- Stores the spin of a small satellite's reaction wheel: at least 25 mNms at 7,500 rpm.
- Turns in a housing with a 46 mm bore, between a floor and a lid 17 mm apart.
- Pressed on a shaft seat 5.03 mm in diameter and 5 mm long, which ends 1 mm below the lid.
- A magnet ring, 29.95 mm outside and 9 mm high, and a 1 mm iron ring of the same diameter are glued inside it. They are open toward the floor, where a fixed winding reaches in.
- The magnets need iron behind them to close their field.
- Motor torque 4 mNm at most; 40 g at launch. Vacuum, no lubricant on this part.
- Six a year.

Momentum wants mass far out, and the magnets want iron around them. A cup of 430 stainless does both: it is magnetic, dense and doesn't rust.

The outside is 44 mm, which leaves 1 mm to the bore all round, and the height is 15 mm, with 1 mm at the floor and the lid. The rim is 7 mm thick around a 30 mm bore. Rim and web give about 3.6e-5 kg m², or 28 mNms at 785 rad/s.

The bore is 10 mm deep, just enough for the magnets and the iron ring. The web above it is 5 mm thick, the full length of the shaft's seat. A lead-in starts the shaft straight in its hole.

The hole is 5.025 mm, bored to 0.005 mm under its own shaft. A plain 5 mm hole would be too tight: 0.03 mm of press asks about 1,000 MPa of the steel around it, and annealed 430 may yield at 205 MPa. With 0.005 mm the stress is about 170 MPa, and the press still holds some 700 N, where 40 g ask 55 N for the wheel with its magnets.

Rim, magnet seat and hub bore are turned in one chucking, so they run true to each other. The finished rotor is balanced by spot-drilling the rim.

The part in FreeCAD (millimetres):

```python
"""Flywheel. A cup whose rim is also the magnets' back iron: 3.6e-5 kg m2, 28 mNms at 7,500 rpm.

The built rotor is balanced to G 0.4 by spot-drilling the rim; the spots are left out"""

import FreeCAD as App
import Part
from FreeCAD import Vector

LEAD_IN = 0.3
FLYWHEEL = (44, 30, 15, 5)
FLYWHEEL_EDGE = 0.5
SHAFT_SEAT = 5.025  # the hole; bored to 0.005 under its own shaft


def hole(z, d, depth, sink):
    """Hole up from height z, countersunk at 90 degrees to the diameter sink."""
    base = Vector(0, 0, z)
    drill = Part.makeCylinder(d / 2, depth, base)
    countersink = Part.makeCone(sink / 2, d / 2, (sink - d) / 2, base)
    return drill.fuse(countersink)


d, bore, h, web = FLYWHEEL
wheel = Part.makeCylinder(d / 2, h)
rims = [e for e in wheel.Edges if isinstance(e.Curve, Part.Circle)]
wheel = wheel.makeChamfer(FLYWHEEL_EDGE, rims)
wheel = wheel.cut(hole(0, bore, h - web, bore + 2 * FLYWHEEL_EDGE))
wheel = wheel.cut(hole(h - web, SHAFT_SEAT, web, SHAFT_SEAT + 2 * LEAD_IN))

result = wheel.removeSplitter()
Part.show(result)
```
